A battery pack, 20 mm square and topping out at z = 90, stands in an open tub in a toy robot's trunk and must be shut in, with 2 mm left in front for swelling (z from the table; x and y from the trunk's axis, y backward; pack centred at y = 3.8). The tub ends at z = 58 with bosses for 2 mm thread-forming screws at (12.5, -10) and (0, 17.7) and a key 7.7 mm wide and 2.5 mm high on each side; servos begin at x = ±12.5, the back of a lamp board stands in front at y = -12.9, and the pack's three wires leave at the top of one side. The part also carries a level circuit board at z = 101.3 by screws of the same size at (±8, 12.6), squeezes a 3 mm adhesive foam pad on the pack to 2 mm, and backs up a speaker whose magnet ends at y = 15.65, z = 71.8, so that its foam ring stays compressed. Make 50,000 a year.

Space is tightest beside the servos, so the cover is a thin ABS box: its 1.1 mm walls stay about 0.9 mm clear of them. It is moulded open side down, parted at the rim.

The roof's underside is at z = 92, which squeezes the foam pad to 2 mm. The pad holds the pack from above and leaves its faces free to swell into the 2 mm in front.

A slot 8 mm wide at the rim runs up both sides. At the bottom it takes the tub's keys, and at the top it lets the wires out. Its edges lean 3°, so the two mould halves can shut off against each other there without a slide.

Two bosses on the roof carry the board at z = 101.3. A narrow rib on the back reaches the speaker's magnet and presses it onto its ring as the body closes. Two ears, 1.4 mm thick, take the screws.

The model, in CadQuery:

```python
"""Cell cover."""

import math
import cadquery as cq

DRAFT = 0.6  # degrees, on ribs, bosses and hidden faces
FIT = 0.15  # a side, where that is across the whole body
LEAD_IN, INNER_EDGE = 0.3, 0.5
PILOT_D = 1.6
CLEAR_D = 2.2
BOSS_D = 4.4
FLOOR_Z = 46.5
FLOOR_T = 1.5
FLOOR_TOP = FLOOR_Z + FLOOR_T
SOUND_Z = 71.8
CELL_W, CELL_H, CELL_R, CELL_Y = 20, 42, 2, 3.8  # square in plan: two cells 10 thick, one behind the other
CELL_SWELL = 2  # free room in front of the pack, whose pouches grow thicker with age
CELL_FRONT, CELL_BACK = CELL_Y - CELL_W / 2 - CELL_SWELL, CELL_Y + CELL_W / 2
TAPE_T = 3
TAPE_SQUEEZE = 1
CELL_TOP = FLOOR_TOP + CELL_H
TUB_TOP = 58
COVER_WALL = 1.1
COVER_SLOT = 8
EAR_REACH = 5.9
EAR_T = 1.4
ROOF_Z = CELL_TOP + TAPE_T - TAPE_SQUEEZE
EARS = [(CELL_W / 2 - CELL_R, CELL_FRONT + CELL_R, -40), (0, CELL_BACK - CELL_R, 90)]  # root and direction; the front one turns aside from the lamp board
COVER_SCREWS = [(x + EAR_REACH * math.cos(math.radians(turn)), y + EAR_REACH * math.sin(math.radians(turn))) for x, y, turn in EARS]
SPEAKER_H = 10.5
SEAT_Y = 27.4
GASKET_T = 2
GASKET_SQUEEZE = 0.75
BOARD_Z = 101.3
BOARD_SCREWS = [(s * 8, 12.6) for s in (-1, 1)]


def slope(length, angle=DRAFT):
    return length * math.tan(math.radians(angle))


def pilot(depth):
    """The cored hole for a thread-forming screw, from z = 0 down, with its lead-in."""
    mouth = PILOT_D / 2 + 0.03
    return (
        cq.Workplane("XZ")
        .polyline([(0, 0), (0, -depth), (mouth - slope(depth), -depth), (mouth, -LEAD_IN), (CLEAR_D / 2, 0)])
        .close()
        .revolve(360, (0, 0, 0), (0, 1, 0))
    )


SPEAKER_Y = SEAT_Y - GASKET_T + GASKET_SQUEEZE


def cell_outline(grow):
    """The pack, and the room that it swells into."""
    return (
        cq.Sketch()
        .rect(CELL_W + 2 * grow, CELL_BACK - CELL_FRONT + 2 * grow)
        .vertices()
        .fillet(CELL_R + grow)
        .reset()
    )


def cover_ears():
    """The lugs at a front corner of the cell and behind it, by which its cover is screwed to the tub."""
    ears = cq.Workplane("XY")
    for x, y, turn in EARS:
        ear = (
            cq.Workplane("XY")
            .transformed(offset=(x, y, TUB_TOP), rotate=(0, 0, turn))
            .center(EAR_REACH / 2, 0)
            .slot2D(EAR_REACH + BOSS_D, BOSS_D)
            .extrude(EAR_T)
        )
        ears = ears.add(ear)
    return ears


def cover_room(grow=0):
    """The inside of the cell's cover."""
    height = ROOF_Z - TUB_TOP
    return (
        cq.Workplane("XY", origin=(0, (CELL_FRONT + CELL_BACK) / 2, TUB_TOP))
        .placeSketch(cell_outline(FIT + slope(height) + grow))
        .extrude(height + grow, taper=DRAFT)
        .faces(">Z")
        .edges()
        .fillet(INNER_EDGE + grow / 2)
    )


def cover_slots():
    """Through both sides of the cover: the cell's lead lies in one, and the tub's keys in both."""
    low, high = COVER_SLOT / 2, COVER_SLOT / 2 - slope(ROOF_Z - TUB_TOP, 3)
    return (
        cq.Workplane("YZ")
        .polyline([(CELL_Y - low, TUB_TOP), (CELL_Y + low, TUB_TOP), (CELL_Y + high, ROOF_Z), (CELL_Y - high, ROOF_Z)])
        .close()
        .extrude(CELL_W, both=True)
    )


def make_cell_cover():
    """Shuts the cell in, carries the main board on its roof, and presses the speaker onto its gasket"""
    cover = cover_room(COVER_WALL)
    for ear in cover_ears().vals():
        cover = cover.union(cq.Workplane(obj=ear))

    # the rib behind the speaker's magnet
    rib = (
        cq.Workplane("XZ", origin=(0, CELL_BACK, 0))
        .polyline([(-0.8, TUB_TOP), (0.8, TUB_TOP), (0.6, SOUND_Z + 5), (-0.6, SOUND_Z + 5)])
        .close()
        .extrude(-(SPEAKER_Y - SPEAKER_H - CELL_BACK))
    )
    bosses = (
        cq.Workplane("XY", origin=(0, 0, ROOF_Z))
        .pushPoints(BOARD_SCREWS)
        .circle(BOSS_D / 2)
        .extrude(BOARD_Z - ROOF_Z, taper=DRAFT)
    )
    cover = cover.union(rib).union(bosses).cut(cover_room()).cut(cover_slots())

    for x, y in BOARD_SCREWS:
        cover = cover.cut(pilot(BOARD_Z - ROOF_Z - COVER_WALL).translate((x, y, BOARD_Z)))
    return (
        cover.copyWorkplane(cq.Workplane("XY", origin=(0, 0, TUB_TOP + EAR_T)))
        .pushPoints(COVER_SCREWS)
        .hole(CLEAR_D, EAR_T)
    )


result = make_cell_cover()
```
